A small magnetic actuator trips a circuit breaker: a magnet holds a plunger with 45 N against a 31 N spring until a coil pulse cancels its flux. This part closes the magnetic circuit and carries the coil. Measure from the plunger's axis and from the front of the actuator. The 9.95 mm plunger leaves through the front; a 6.2 mm spring pocket leaves only a ring of its inner end for the magnet to hold. The coil's bobbin, 22 mm across, lies from 2 to 38 mm; on its rear face, on the side away from the mounting, a rib begins 11.1 mm off the axis, with live tags at 14.5 mm. A magnet 10 mm across is glued in with its back 38.1 mm from the front. The assembly mounts on a 3.04 mm steel frame, 15 mm off the axis, with two M3 screws at 30 mm, 7 mm to either side; they go into self-clinching nuts pressed into this part, which need 4.2 mm holes. 3,000 a year.

Flux has to run from the magnet's back round to the plunger, so the part is a U of soft steel open on one side, into which the bobbin slides.

- Holding 45 N takes about 74 µWb. A strip 24 mm wide and 1.9 mm thick carries that at 1.6 T, below saturation.
- The two screw holes narrow the web, but it lies flat on the steel frame, which carries flux past them.
- The front leg has a 10.1 mm hole, only 0.075 mm clear of the plunger all round, to keep that gap's loss small. The rear leg is left whole behind the magnet.
- The legs are 36.2 mm apart inside for the 36 mm bobbin. They end 11 mm from the axis, so the bobbin's rib hooks over the rear one and the tags stay 3 mm clear.

DC01 is magnetically soft and bends easily. Laser cutting and two bends suit 3,000 a year.

CAD program (OpenSCAD, mm):

```openscad
// Actuator yoke.

$fn = 96;

GA14 = 1.9;
CLINCH_3_HOLE = 4.2;
COIL_AXIS = 15;
COIL_SCREWS = [[30, -7], [30, 7]];
YOKE_LENGTH = 40;
YOKE_END = -11;
YOKE_WIDTH = 24;
BORE = 10.1;
eps = 0.01;

// A rectangle between two corners, with its two corners at high x rounded.
module rounded_end(low, high, r) {
    hull() {
        translate(low) square([high.x - r - low.x, high.y - low.y]);
        for (y = [low.y + r, high.y - r])
            translate([high.x - r, y]) circle(r);
    }
}

// The edge of the sheet, bent with inner radius GA14.
module folded() {
    difference() {
        rounded_end([YOKE_END, 0], [COIL_AXIS, YOKE_LENGTH], 2 * GA14);
        rounded_end([YOKE_END - 1, GA14], [COIL_AXIS - GA14, YOKE_LENGTH - GA14], GA14);
    }
}

module yoke() {
    difference() {
        linear_extrude(YOKE_WIDTH, center = true) folded();
        for (c = COIL_SCREWS)
            translate([COIL_AXIS - GA14 - eps, c[0], c[1]])
                rotate([90, 0, 90])
                    cylinder(h = GA14 + 2 * eps, d = CLINCH_3_HOLE);
    }
}

difference() {
    yoke();
    translate([0, GA14 + eps, 0])
        rotate([90, 0, 0])
            cylinder(h = GA14 + 2 * eps, d = BORE);
}
```
